This part carries the two cutters of a robotic mower and guards their blades. 3,000 a year.

Datum: the mower's middle, level with the right cutter's axis, at blade height. x is left, y rearward, z up.

- Cutter axes at (-105.5, 0) and (105.5, 73). Blades sweep a radius of 109.3 mm, or 110.5 mm when tipped.
- Each motor (72 mm across, 0.7 kg with its rotor) stands at z 31 on four M4 screws, 28 mm from its axis, at 45° to x. Its shaft carries a turning hub, 22 mm across from z 27.5 down to z 21 and 46 mm across below that. Below z 14 a disc of 93 mm radius turns with it and carries the blades.
- The hanging block sits at (0, 9), z 31. It has four holes at ±11 and ±13 mm from its centre, and sockets of 8 mm in the centre and 5 mm at 14 mm to the left.
- A body screw with an 8 mm head above (96.5, 171) must be reached from below. The deck hangs on links and swings fore and aft as it rises, so this place holds only at a cutting height of 70 mm.
- Grass enters from the front. No opening may pass a 12 mm finger.
- Room: 450 mm wide, 330 mm long.
- Wet clippings, stones, hosing.

Two blade circles, a flat seat between them and a guard all round make a shape for one moulding. PP-GF30 doesn't mind wet clippings, and the walls draw straight out of the tool. They are 3 mm thick in the domes and the bridge; the guard's wall is 2.6 mm at its root and 1.9 mm at its foot.

Two domes of 116 mm radius follow the blade circles. A bridge 124 mm wide joins them along the line of their centres and carries the block's seat, with two moulded dowels and four screw bosses. The larger dowel is cored out.

At the sides and rear a wall reaches 5 mm below the blades and clears their normal circle by about 4 mm. In front a closed wall would push the grass flat, so there is a comb: fins every 6°, 3.6 mm thick, with about 9 mm between them. Their fronts slope, so the deck rides up on stones.

The hole for the body screw's driver is 10 mm, too small for the finger.

The model, in FreeCAD:

```python
"""Deck."""

import math
import FreeCAD as App
import Part
from FreeCAD import Vector

DRAFT = 1.0
HEAVY_WALL = 3.0
FRAME = 4.8
LEAD_IN = 0.6
DOWEL = 5
DOWEL_HEIGHT = 4
ARCH_Z = 192
RIM_SCREW_X = 96.5
BODY_SCREW_Y = (-470, -100, 62)
CUT_DRAWN = 70
DISC_X = 105.5
STAGGER = 73
DISC_AT = {1: (DISC_X, STAGGER), -1: (-DISC_X, 0)}  # left, right
DECK_R = 116
DECK_TOP = 31
DECK_AHEAD = 9
BRIDGE_HALF = 62
MOTOR_SCREW_R = 28
DRIVER_HOLE = 10  # a body screw and its driver pass through the left dome, behind the disc's rim
GUARD_FOOT = -5
GUARD_FRONT = -44
COMB_TOOTH = 3.6
COMB_START, COMB_STEP, COMB_TEETH, BRIDGE_FINS = 62, 6, {1: 17, -1: 24}, (-3, 8)  # degrees outward from straight ahead; teeth on each dome; places along the bridge between the domes
COMB_FIN = [(-2.3, GUARD_FOOT), (0.7, GUARD_FOOT), (8, 8), (-1.5, 15), (-2.7, 8)]  # a tooth from the side: outward from the deck's rim, and z
LINK = 160
LINK_Y = -420
BLOCK_HOLES = (19, 45)
BLOCK_SCREWS = (11, 13)
BLOCK_DOWELS = [(0, 8), (14, DOWEL)]
UP, DOWN = Vector(0, 0, 1), Vector(0, 0, -1)


def tan(degrees):
    return math.tan(math.radians(degrees))


def polar(radius, degrees):
    return radius * math.cos(math.radians(degrees)), radius * math.sin(math.radians(degrees))


def location(x, y, degrees):
    """A place in the xy plane, turned about z."""
    return App.Placement(Vector(x, y, 0), App.Rotation(UP, degrees))


def placed(shape, placement):
    return shape.transformed(placement.toMatrix())


def cone(at, d, height, draft=DRAFT, way=UP):
    """A round boss or core pin, d across at its root, narrowing by the draft; a negative draft widens it."""
    return Part.makeCone(d / 2, d / 2 - height * tan(draft), height, Vector(at), way)


def rod(at, d, length, way=UP):
    return Part.makeCylinder(d / 2, length, Vector(at), way)


def outline(points):
    """A face through (x, y, z) corners."""
    points = [Vector(p) for p in points]
    return Part.Face(Part.makePolygon(points + points[:1]))


def pad(points, z0, z1, draft=DRAFT):
    """An outline drawn at z0 and raised or sunk to z1, narrowing by the draft; a negative draft widens it."""
    near = [Vector(x, y, z0) for x, y in points]
    turn = math.copysign(1, sum(a.cross(b).z for a, b in zip(near, near[1:] + near[:1])))
    shift, far = abs(z1 - z0) * tan(draft), []
    for k, p in enumerate(near):
        a = (p - near[k - 1]).normalize()
        b = (near[(k + 1) % len(near)] - p).normalize()
        corner = p + UP.cross(a + b) * (turn * shift / (1 + a.dot(b)))
        far.append(Vector(corner.x, corner.y, z1))
    sides = [outline([near[k - 1], near[k], far[k], far[k - 1]]) for k in range(len(near))]
    return Part.makeSolid(Part.makeShell([outline(near), outline(far), *sides]))


def rect(x0, x1, y0, y1):
    return [(x0, y0), (x1, y0), (x1, y1), (x0, y1)]


def about(x, y, width, length):
    return rect(x - width / 2, x + width / 2, y - length / 2, y + length / 2)


def turned(profile):
    """An (r, z) profile revolved about z."""
    return outline([(r, 0, z) for r, z in profile]).revolve(Vector(0, 0, 0), UP, 360)


def pilot(at, screw, depth, way=UP):
    """The cored hole for a thread-forming screw."""
    return cone(Vector(at) - way * 0.5, 0.8 * screw + 0.1, depth + 0.5, 0.6, way)


def dowel(at, d=DOWEL):
    return turned([(0, -0.5), (d / 2, -0.5), (d / 2, 0), (d / 2 - 0.12, DOWEL_HEIGHT - LEAD_IN), (d / 2 - LEAD_IN, DOWEL_HEIGHT), (0, DOWEL_HEIGHT)]).translated(Vector(at))


def corners(x, y):
    return [(s * x, t * y) for s in (1, -1) for t in (1, -1)]


LINK_Z = [ARCH_Z - z for z in BLOCK_HOLES]


def link_angle(cut):
    """How far the links hang below the level at a cutting height."""
    return math.degrees(math.asin((LINK_Z[1] - BLOCK_HOLES[0] - DECK_TOP - cut) / LINK))


DECK_Y = LINK_Y + polar(LINK, link_angle(CUT_DRAWN))[0] - DECK_AHEAD
MOTOR_SCREWS = [polar(MOTOR_SCREW_R, 45 + 90 * k) for k in range(4)]


def tooth(r):
    return pad(rect(r - 2.7, r - 0.1, -COMB_TOOTH / 2, COMB_TOOTH / 2), 9, GUARD_FOOT, 1.5)


def fin(r):
    """The side view of a tooth, thinning by 1.5 degrees above and below z = 8."""
    side = outline([(r + u, -COMB_TOOTH, z) for u, z in COMB_FIN]).extrude(Vector(0, 2 * COMB_TOOTH, 0))
    half = [(COMB_TOOTH / 2 - abs(z - 8) * tan(1.5), z) for z in (GUARD_FOOT - 1, 8, 16)]
    front = [(r - 10, y, z) for y, z in half] + [(r - 10, -y, z) for y, z in reversed(half)]
    return side.common(outline(front).extrude(Vector(30, 0, 0)))


def make_deck():
    wall, centres = HEAVY_WALL, list(DISC_AT.values())
    bridge = location(0, STAGGER / 2, math.degrees(math.atan2(STAGGER, 2 * DISC_X)))
    span = math.hypot(2 * DISC_X, STAGGER)

    def form(w):
        dome = turned([(0, 8 - w), (DECK_R - w + w * 0.03, 8 - w), (DECK_R - 0.25 - w, 15 - w * 0.7), (60 - w * 0.2, DECK_TOP - w), (0, DECK_TOP - w)])
        between = placed(pad(about(0, 0, span, 2 * (BRIDGE_HALF - w)), 8 - w, DECK_TOP - w, 8), bridge)
        return between.multiFuse([dome.translated(Vector(x, y, 0)) for x, y in centres]).removeSplitter()

    def guard(by, draft):
        between = placed(pad(about(0, 0, span, 2 * (BRIDGE_HALF - by) - 0.4), 9, GUARD_FOOT, draft), bridge)
        return between.multiFuse([cone((*p, 9), 2 * (DECK_R - by), 9 - GUARD_FOOT, draft, DOWN) for p in centres])

    behind_comb = [(300, STAGGER + GUARD_FRONT), *((x, y + GUARD_FRONT) for x, y in centres), (-300, GUARD_FRONT), (-300, 300), (300, 300)]
    bosses = [(x, DECK_AHEAD + y, DECK_TOP) for x, y in corners(*BLOCK_SCREWS)]

    deck = form(0).cut(form(wall))
    # A wall at the sides and the rear and a comb in front reach below the blades; no gap passes a finger.
    deck = deck.fuse(guard(0.15, 1.5).cut(guard(2.75, -1.5)).common(pad(behind_comb, 9, GUARD_FOOT, 1.5))).removeSplitter()
    # The teeth are fins that ride up on stones; only the innermost pair, in the lee of its neighbours, is plain.
    comb = [placed(fin(BRIDGE_HALF - 0.2), bridge * location(x, 0, -90)) for x in BRIDGE_FINS]
    for side, teeth in COMB_TEETH.items():
        for k in range(teeth):
            shape = fin(DECK_R) if k < teeth - 1 else tooth(DECK_R)
            comb.append(placed(shape, location(*DISC_AT[side], side * (COMB_START - k * COMB_STEP) - 90)))
    deck = deck.multiFuse(comb).removeSplitter()
    deck = deck.multiFuse([dowel((x, DECK_AHEAD, DECK_TOP), d) for x, d in BLOCK_DOWELS])
    deck = deck.cut(cone((0, DECK_AHEAD, DECK_TOP - wall), 4, wall + 1.5))  # the large dowel is cored out
    deck = deck.multiFuse([*(cone(Vector(p) + DOWN, 10.2, 14, DRAFT, DOWN) for p in bosses),
                           *(cone((*p, DECK_TOP - 1), 32, 8, 2, DOWN) for p in centres)])
    holes = [*(pilot(p, FRAME, 12.5, DOWN) for p in bosses),
             *(cone((*p, DECK_TOP + 1), 26, 12, -2, DOWN) for p in centres),
             *(rod((x + u, y + v, DECK_TOP - 4), 4.5, 5) for x, y in centres for u, v in MOTOR_SCREWS)]
    deck = deck.cut(holes)
    deck = deck.cut(cone((RIM_SCREW_X, BODY_SCREW_Y[1] - DECK_Y, 12), DRIVER_HOLE, 12))
    return deck.removeSplitter()


result = make_deck()
Part.show(result)
```
